Design the permanent rear closure of an air cylinder's barrel, at 50,000 a year. From the body's rear face inward there is a 34.5 mm seat with a groove 35.7 mm across between 1.0 and 2.7 mm, a step at 3.7 mm, a cone that narrows from 33.04 mm there to 32.04 mm at 5.07 mm, and then the 32.04 mm barrel, which a 2.3 mm air hole enters at 8.3 mm. The closure holds 1.5 MPa at proof and 2 kN from a rubber bumper, 24 mm across with a 15 mm hole, that must stop at 6.5 mm; round the bumper the piston's 27 mm hub reaches 8.0 mm and moves up to 1.25 mm further as the rubber gives.

Nobody has to open this end, so the cover holds itself and needs no ring. It is turned from 6061-T4, soft enough to form, with a 0.6 mm lip that rollers spread into the groove after fitting. The lip's end props against the groove's outer wall, where load only spreads it further. Its section, π x 33.8 x 0.6 = 64 mm², carries 2 kN at 31 MPa.

A 1 mm flange rests on the step. The 31.9 mm plug ahead of it is 4.2 mm long and carries an O-ring in a groove 29.6 mm across, just clear of the air hole. A well 27.8 mm wide and 1.4 mm deep puts the bumper's stop at 6.5 mm and lets the hub sink in. The 3.8 mm floor left behind it bends at about 1.24 x 1.5 x (17 / 3.8)² = 37 MPa at proof. The bumper's 2 kN, taken on a ring of 9.75 mm radius, bends it harder: 2000 / 4π x (1.33 x ln(17 / 9.75) + 0.335 x (1 - (9.75 / 17)²)) = 153 N mm per mm, and 6 x 153 / 3.8² = 64 MPa. 6061-T4 yields at 110 MPa or more.

The part in FreeCAD (millimetres):

```python
"""Rear cover. As set: the lip is rolled outward until its end props against the outer wall of the body's groove, where load only spreads it further.

Z = 0 is the inner end of the plug, 7.9 mm in from the body's rear face, and Z points to the rear.
"""

import FreeCAD as App
import Part
from FreeCAD import Vector

BORE = 32
STROKE = 20
BODY_L = 54.5
RING_GROOVE_D = 35.7
REAR_SEAT_D, REAR_GROOVE_W, REAR_LIP, REAR_SEAT_DEPTH = 34.5, 1.7, 1, 3.7
CHAMFER, FLANGE_BREAK = 0.3, 0.15
COVER_PLAY = 0.1  # before anodising
COVER_GROOVE_D = 29.6
COVER_GROOVE_W = 2
OUTER_LAND, INNER_LAND = 1.4, 0.8
PLUG_D, PLUG_L = BORE - COVER_PLAY, OUTER_LAND + COVER_GROOVE_W + INNER_LAND
SPIGOT_END = 10
REAR_D, REAR_X = REAR_SEAT_D - COVER_PLAY, BODY_L - REAR_SEAT_DEPTH - PLUG_L
REAR_PLATE_T = PLUG_L + REAR_SEAT_DEPTH - REAR_LIP - REAR_GROOVE_W
ROLLED_LIP_D, ROLLED_LIP_T = RING_GROOVE_D - COVER_PLAY, 0.6
DISH_D = REAR_D - 2 * ROLLED_LIP_T
PISTON_L = 7
HOLDER_L = 8
BUMPER_T = 3
BUMPER_RECESS = 1.5
HOLDER_X = SPIGOT_END + BUMPER_T - BUMPER_RECESS + STROKE
PISTON_X = HOLDER_X + HOLDER_L
WELL_D = 27.8
WELL_DEPTH = PISTON_X + PISTON_L - BUMPER_RECESS + BUMPER_T - REAR_X


def ring_edges(part, d, z):
    """The circular edges of diameter d at height z."""
    return [e for e in part.Edges if isinstance(e.Curve, Part.Circle) and abs(2 * e.Curve.Radius - d) < 1e-3 and abs(e.Curve.Center.z - z) < 1e-3]


def outer_groove(d, root_d, z, width):
    """A square groove from the diameter d down to root_d."""
    ring = Part.makeCylinder(d / 2, width, Vector(0, 0, z))
    return ring.cut(Part.makeCylinder(root_d / 2, width, Vector(0, 0, z)))


lip_d = ROLLED_LIP_D
lip_h = REAR_GROOVE_W

cover = Part.makeCylinder(PLUG_D / 2, PLUG_L)
plate = Part.makeCylinder(REAR_D / 2, REAR_PLATE_T - PLUG_L, Vector(0, 0, PLUG_L))
lip = Part.makeCone(REAR_D / 2, lip_d / 2, lip_h, Vector(0, 0, REAR_PLATE_T))
dish = Part.makeCone(DISH_D / 2, lip_d / 2 - ROLLED_LIP_T, lip_h, Vector(0, 0, REAR_PLATE_T))
cover = cover.multiFuse([plate, lip]).removeSplitter().cut(dish)
cover = cover.cut(outer_groove(PLUG_D, COVER_GROOVE_D, INNER_LAND, COVER_GROOVE_W))
cover = cover.cut(Part.makeCylinder(WELL_D / 2, WELL_DEPTH)).removeSplitter()
cover = cover.makeChamfer(CHAMFER, ring_edges(cover, PLUG_D, 0) + ring_edges(cover, WELL_D, 0))
cover = cover.makeChamfer(FLANGE_BREAK, ring_edges(cover, REAR_D, PLUG_L))

result = cover
Part.show(result)
```
